This part ties one rotor blade to the hub and lets it pitch and flap. Distances run outward from the mast's axis; we build 120 a year.

At 18, a hardened cross pin, 8 across and 32 long, must sit tight in the part and rock in bearings in the hub. The hub gives it a round space of 15.4 from 10 to 25.2. Two rubber rings, 12 bore and 4 thick, surround it from 25.2 to 33.7. A stop ring, whose bore widens outward from 14.2 to 14.7, follows, to 37.5; it and the rubber rings are centred 0.4 above the cross pin's axis.

A washer, 10.7 bore and 1.2 thick, needs a shoulder at 38.6. Two needle bearings for a 10 mm race run directly on the part, at 40.2 to 50.2 and 58.8 to 68.8. A 10 bore thrust bearing lies from 69 to 78. A washer 3 thick backs it, held by an M6 × 14 screw along the axis.

The blade pulls outward with 3.7 kN, pitches constantly, and flaps from −2.5° to +5°.

The needles run on the part itself, so it needs a hard race and a tough body. I turn it from quenched and tempered 42CrMo4, then harden and grind only the 10 mm diameter under the bearings.

The inner end is a round eye, 14 across, with 0.7 of room all round in the hub. Its cross hole is reamed 7.98 for a tight pin, and the eye stays unhardened. The net section beside the pin is 48 mm², so 3.7 kN gives 77 MPa.

A 12 mm neck carries the rubber rings. At the stop ring's inner end it has 0.7 of clearance below and 1.5 above, and at its outer end 0.95 and 1.75, which lets the blade flap further up than down. At −2.5° the neck needs 0.69 and 0.86 there, and at +5° 1.40 and 1.73. The step from 12 to 10, at 38.6, is the washer's shoulder.

The outer end stops at 78, level with the thrust bearing. An M6 thread 12.5 deep takes the 11 mm of screw beyond the washer. The blade's pull puts about 184 MPa on that screw's thread.

The model, in build123d:

```python
"""Spindle. z runs outward from the mast's axis; the grip's needles run on its hardened middle.

The flap pin is tight in its eye, which isn't hardened, and rocks in two greased needle cups, whose closed ends keep it in with 0.2 of float.
The blade's 3.7 kN loads the cups to half their static rating, the eye with 77 MPa and the pin with 340."""

from build123d import *

LEAD_IN = 0.4
SEAT_GRIP = 0.01
END_FLOAT = 0.2
PITCH = {2: 0.4, 2.5: 0.45, 3: 0.5, 4: 0.7, 5: 0.8, 6: 1}
HUB_ARM_R = 37.5
SPINDLE_D, SPINDLE_NECK, SPINDLE_EYE, SPINDLE_OUT = 10, 12, 14, 78
FLAP_R = 18
FLAP_PIN = (8, 32)
DAMPER_ROOM = 8.5
STOP_LENGTH = 3.8
GRIP_WASHER = 1.2
CARTRIDGE_IN = 40
Y = Vector(0, 1, 0)
Z = Vector(0, 0, 1)
ON_BASE = (Align.CENTER, Align.CENTER, Align.MIN)
HOLES = []  # the hole table of the piece being built, which the machine programs read


def outline(*corners, plane=Plane.XY):
    """A closed outline; a third number rounds that corner."""
    with BuildSketch(plane) as sketch:
        Polygon(*[c[:2] for c in corners], align=None)
        for x, y, *radius in corners:
            if radius:
                fillet(sketch.vertices().sort_by_distance((x, y, 0))[0], radius[0])
    return sketch.sketch


def turned(*profile, mode=Mode.ADD):
    """Revolves a profile of (radius, z) about z."""
    revolve(outline(*profile, plane=Plane.XZ), Axis.Z, mode=mode)


def holes(spots, way, d, depth, kind="drill", through=True):
    """Holes that start at spots and run along way: drilled, flat-bottomed ("flat"), reamed or bored with a lead-in."""
    with Locations(*[Plane(p, z_dir=way) for p in spots]):
        Cylinder(d / 2, depth, align=ON_BASE, mode=Mode.SUBTRACT)
        if kind == "bore":
            Cone(d / 2 + LEAD_IN, d / 2, LEAD_IN, align=ON_BASE, mode=Mode.SUBTRACT)
    HOLES.extend(dict(kind=kind, at=Vector(p), way=Vector(way), d=d, depth=depth, through=through) for p in spots)


def tapped(spots, way, size, depth, through=False):
    """Tapped holes; a blind one is drilled two pitches deeper than its thread."""
    with Locations(*[Plane(p, z_dir=way) for p in spots]):
        Cylinder(size / 2, depth, align=ON_BASE, mode=Mode.SUBTRACT)
        if not through:
            Cylinder((size - PITCH[size]) / 2, depth + 2 * PITCH[size], align=ON_BASE, mode=Mode.SUBTRACT)
    HOLES.extend(dict(kind="tap", at=Vector(p), way=Vector(way), d=size, depth=depth, through=through) for p in spots)


DAMPER_R = HUB_ARM_R - STOP_LENGTH - DAMPER_ROOM
SPINDLE_IN, SPINDLE_SHOULDER = FLAP_R - SPINDLE_EYE / 2, CARTRIDGE_IN - END_FLOAT - GRIP_WASHER


def spindle_blank(stock=0.0):
    eye, neck, r = SPINDLE_EYE / 2, SPINDLE_NECK / 2, SPINDLE_D / 2 - 0.01 + stock
    with BuildPart() as spindle:
        turned((0, SPINDLE_IN), (eye - 1.2, SPINDLE_IN), (eye, SPINDLE_IN + 1.2), (eye, DAMPER_R - 1.4), (neck, DAMPER_R), (neck, SPINDLE_SHOULDER - 0.3), (neck - 0.3, SPINDLE_SHOULDER),
               (SPINDLE_D / 2 + 0.3, SPINDLE_SHOULDER), (r, SPINDLE_SHOULDER + 0.3 - stock), (r, SPINDLE_OUT - 0.4 - stock), (r - 0.4 - stock, SPINDLE_OUT), (0, SPINDLE_OUT))
    return spindle.part


with BuildPart() as spindle:
    add(spindle_blank())
    tapped([(0, 0, SPINDLE_OUT)], -Z, 6, 12.5)
    holes([(0, SPINDLE_EYE / 2, FLAP_R)], -Y, FLAP_PIN[0] - 2 * SEAT_GRIP, SPINDLE_EYE, "ream")

result = spindle.part
```
